The rod of an outdoor actuator leaves its tube through this part, which closes the tube, guides the rod and carries its seal. Datum: rod axis at the tube's front end; Y up, Z into the tube.

- Tube: 29.5 mm wide, from Y −20 to 13, corners R2.5, wall 1.5 mm.
- M2.5 threads in the tube: (−11.7, 9.7), (−11.7, −8.3), (11.7, −8.3), (11.9, 7.3). Socket heads are 4.5 mm across. Inside, the tube's metal reaches 2.4 mm round each thread; behind the tube's end, 13 mm stay free for a collar.
- Rubber gasket on the tube's end: 1.2 mm thick, to be squeezed to 1.0 mm. Its windows uncover two rails (±12.25, −16.2) and two ribs (±7.3, 10.7), each about 2 × 1.6 mm.
- Rod: 20 mm, sliding 100 mm. Bought parts: plain bush 20 × 21 × 6 mm and O-ring 20 × 1.5 mm.
- When closed, a clevis cheek comes within 19 mm of the tube.
- No thrust; only the rod's side forces.
- IP54, −30 to +70 °C; 50,000 a year.

Small pads, open screw seats and a thin collar suit a zinc die casting, which needs machining only where the rod passes.

The plate is 7 mm thick and follows the tube's outline. Four pads, 1 mm high, reach through the gasket's windows and meet the tube's rails and ribs. Metal contact, not screw torque, then sets the squeeze at 17 %.

A collar 22.5 mm across enters the tube and holds the bush. It is bored to 21 mm after casting, which leaves a 0.75 mm wall near its end, and 0.45 mm at the lip, where the bush's lead-in takes 0.3 mm. Ahead of the bush the bore is 20.5 mm, so the rod never touches zinc.

The O-ring's groove is 22.5 mm across and 2 mm wide. It leaves 1.25 mm for the 1.5 mm cord, again 17 %. Bush seat, bore and groove are turned in one chucking and so are coaxial.

The screw heads sit in open notches 3.6 mm above the joint face. A pocket in the thick foot saves metal.

CAD program (CadQuery, mm):

```python
"""Front cap. Its origin lies on the rod axis in the joint face, 1 mm ahead of the tube's end; Z points into the tube, and the near side is -X."""

import math
import cadquery as cq

LEAD_IN = 0.3
TUBE_W = 29.5
TUBE_H = 33
TUBE_CORNER = 2.5
TUBE_TOP = 13  # above the rod axis
TUBE_MID = TUBE_TOP - TUBE_H / 2
TUBE_WALL = 1.5
TUBE_FLOOR = TUBE_TOP - TUBE_H + TUBE_WALL
PORTS = [(-11.7, 9.7), (-11.7, -8.3), (11.7, -8.3), (11.9, 7.3)]  # the far upper screw sits lower than the near one
RAIL_W, RAIL_T, RAIL_AT, RIB_AT = 2, 1.6, 2.3, 7.3  # two rails run along the tube's side walls, two ribs hang from its ceiling
RAILS = [(side * (TUBE_W / 2 - TUBE_WALL - RAIL_W / 2), TUBE_FLOOR + RAIL_AT) for side in (-1, 1)]
RIBS = [(side * RIB_AT, TUBE_TOP - TUBE_WALL - RAIL_T / 2) for side in (-1, 1)]
CAP_GASKET_T, CAP_T, CAP_DRAFT, CAP_EDGE, CAP_CROWN = 1, 7, 2, 2, 160
CAP_NOTCHES = [(6.2, 150), (5.4, 180), (5.4, 0), (5.4, 0)]
CAP_SEAT = 3.6
CAP_PILOT_D, CAP_PILOT_L, CAP_CORE, CAP_BORE = 22.5, 6, 19.6, 20.5  # the zinc stays clear of the rod
ROD_BUSH_D = 21
CAP_POCKET, CAP_POCKET_AT = (20, 4.6), -15.4  # lightens the cap's foot
SEAL_GROOVE_D = 22.5
SEAL_GROOVE_W = 2
SEAL_AT = -1.8
ROD_D = 20
CLEARANCE = {2.5: 2.9, 3: 3.4}


def slope(degrees):
    return math.tan(math.radians(degrees))


def polar(radius, degrees, centre=(0, 0)):
    return centre[0] + radius * math.cos(math.radians(degrees)), centre[1] + radius * math.sin(math.radians(degrees))


def peg(spot, root, tip, d, draft):
    """A drafted boss or core pin, d across at its tip."""
    way = 1 if tip > root else -1
    length = abs(tip - root)
    cone = cq.Solid.makeCone(d / 2 + length * slope(draft), d / 2, length, cq.Vector(*spot, root), cq.Vector(0, 0, way))
    return cq.Workplane(obj=cone)


def bore(spot, start, end, d):
    return cq.Workplane("XY", origin=(*spot, start)).circle(d / 2).extrude(end - start)


def rounded(width, height, radius):
    return cq.Sketch().rect(width, height).vertices().fillet(radius).reset()


def cap_notches():
    """Open seats for the screw heads; the near upper one breaks through the corner."""
    notches = cq.Workplane("XY")
    for spot, (width, way) in zip(PORTS, CAP_NOTCHES):
        notch = (
            cq.Workplane("XY", origin=(*polar(width - 2.7, way, spot), -CAP_T))
            .slot2D(2 * width + 0.2, width + 0.2, way)
            .extrude(CAP_T - CAP_SEAT, taper=CAP_DRAFT)
        )
        notches = notches.add(notch)
    return notches.combine()


def cap_casting():
    # the face is crowned about the rod
    crown = cq.Workplane("XZ", origin=(0, 0, math.sqrt(CAP_CROWN**2 - (ROD_D / 2) ** 2) - CAP_T)).sphere(CAP_CROWN)
    cap = (
        cq.Workplane("XY", origin=(0, TUBE_MID, 0))
        .placeSketch(rounded(TUBE_W, TUBE_H, TUBE_CORNER))
        .extrude(-(CAP_T + 1), taper=CAP_DRAFT)
        .intersect(crown)
        .faces("%SPHERE")
        .edges()
        .fillet(CAP_EDGE)
        .cut(cap_notches())
        .union(peg((0, 0), 0, CAP_PILOT_L, CAP_PILOT_D, 1.5))
    )
    # pads that reach through the gasket
    pads = cq.Workplane("XY").pushPoints(RAILS + RIBS).placeSketch(rounded(RAIL_W, RAIL_T, 0.4)).extrude(CAP_GASKET_T)
    cap = cap.union(pads).cut(peg((0, 0), CAP_PILOT_L, -CAP_T - 0.5, CAP_CORE, 1.5))
    for spot in PORTS:
        cap = cap.cut(peg(spot, 0, -CAP_SEAT, CLEARANCE[2.5], 1.5))
    pocket = (
        cq.Workplane("XY", origin=(0, CAP_POCKET_AT, 0))
        .placeSketch(rounded(*CAP_POCKET, 1.5))
        .extrude(-(CAP_SEAT - 0.1), taper=3)
    )
    return cap.cut(pocket)


result = (
    cap_casting()
    .cut(bore((0, 0), -CAP_T - 0.5, 0, CAP_BORE))
    .cut(bore((0, 0), 0, CAP_PILOT_L, ROD_BUSH_D))
    .cut(peg((0, 0), CAP_PILOT_L, CAP_PILOT_L - LEAD_IN, ROD_BUSH_D, 45))
    .cut(bore((0, 0), SEAL_AT - SEAL_GROOVE_W / 2, SEAL_AT + SEAL_GROOVE_W / 2, SEAL_GROOVE_D))
)
```
